Design the front half of a robot's floating octagonal bumper ring; 20 a year.

Datum: robot centre and the guiding deck's mid-plane. All fittings seat on inner flats 89 mm from centre. The half covers the right, front right and front faces, and ends on the rear right and front left ones, 12 mm from their middles, away from the wheels. Tapped splice plates join it there: two M2 screws at each end, 5 mm from the seam, 6 mm above and below mid-plane.

Guide pins, one M2 screw each:
- front right: 1 mm from the face's middle toward the front, 3.8 mm up; 28 mm, 3.8 mm down
- front left: 28 mm toward the front, 3.8 mm down

The ring moves 3 mm. Wheels end 84.5 mm from centre. Stops on the slanted faces lie 102 mm apart across the side face. Push: 16 N. It must turn within 220 mm, with nothing that catches on walls.

A closed ring can't come off a press brake, but half of one can. This strip is about 300 mm long with four 45° bends, laser-cut from 1.5 mm aluminium 5052 and bent to 1.5 mm inside radius. The finished ring is 181 mm across flats and sweeps 196 mm.

At full travel the side face is 1.5 mm from the wheel. As a straight beam between the stops, 16 N × 102 / 4 over 7.5 mm³ gives 54 MPa and bends it 0.9 mm. The slanted stops can also spread the ring, which adds to that, so the clearance has to be tested.

The height of 20 mm leaves 1.8 mm beyond the heads of the outer screws. All seven holes are countersunk at 90°, 1.05 mm deep, so the heads lie flush and slide along a wall. A 0.3 mm gap at each seam takes up bending errors.

The model, in CadQuery:

```python
"""Front bumper strip. Its origin is the robot's centre at the strip's lower edge, 10 mm below the deck's mid-plane; x points to the rear right, y to the front right."""

import math
import cadquery as cq

BASE_Z, BASE_T, DECK_T = 14, 3, 2
LOWER_POST_L = 30
BASE_TOP = BASE_Z + BASE_T
MID_Z = BASE_TOP + LOWER_POST_L
M2_CLEAR = 2.4
M2_SINK = 4.5
RING_AF, RING_T, RING_H, RING_Z, BEND_R = 181, 1.5, 20, 38, 1.5
RING_IN = RING_AF / 2 - RING_T
SEAM_AT, SEAM_GAP = -12, 0.3  # along the slanted face
SPLICE_PITCH = (10, 12)
GUIDE_SLOT = 2.6  # height between the upper and lower guide pins, where the deck's edge runs
SHOE_AT = -28
PIN_D = 5
PIN_AT = -1
PIN_Z = [MID_Z + (DECK_T + s * (GUIDE_SLOT + PIN_D)) / 2 for s in (1, -1)]
SIDES = (1, -1)  # right, left


def octagon(apothem, bend_r):
    """A prism as high as the ring, with flats facing x and y."""
    radius = apothem / math.cos(math.pi / 8)
    angles = [math.radians(22.5 + 45 * i) for i in range(8)]
    return (
        cq.Workplane("XY")
        .polyline([(radius * math.cos(a), radius * math.sin(a)) for a in angles])
        .close()
        .extrude(RING_H)
        .edges("|Z")
        .fillet(bend_r)
    )


upper, lower = [z - RING_Z for z in PIN_Z]
splice_z = [(RING_H + k * SPLICE_PITCH[1]) / 2 for k in SIDES]
right_y, left_y = [s * SEAM_AT + SPLICE_PITCH[0] / 2 for s in SIDES]

strip = octagon(RING_AF / 2, BEND_R + RING_T).cut(octagon(RING_IN, BEND_R))
for s in SIDES:
    seam_y = s * SEAM_AT + SEAM_GAP / 2
    strip = strip.cut(
        cq.Workplane("XY", origin=(s * RING_AF / 2, seam_y - RING_AF, 0))
        .box(RING_AF, RING_AF, RING_H, centered=(True, False, False))
    )

# Countersunk holes: right seam, left seam with the lower left pin, both right pins
sunk = [
    (cq.Workplane("YZ", origin=(RING_AF / 2, 0, 0)), [(right_y, z) for z in splice_z]),
    (cq.Workplane("ZY", origin=(-RING_AF / 2, 0, 0)), [(z, left_y) for z in splice_z] + [(lower, -SHOE_AT)]),
    (cq.Workplane("ZX", origin=(0, RING_AF / 2, 0)), [(upper, PIN_AT), (lower, SHOE_AT)]),
]
for face, points in sunk:
    strip = strip.copyWorkplane(face).pushPoints(points).cskHole(M2_CLEAR, M2_SINK, 90, depth=RING_T)

result = strip
```
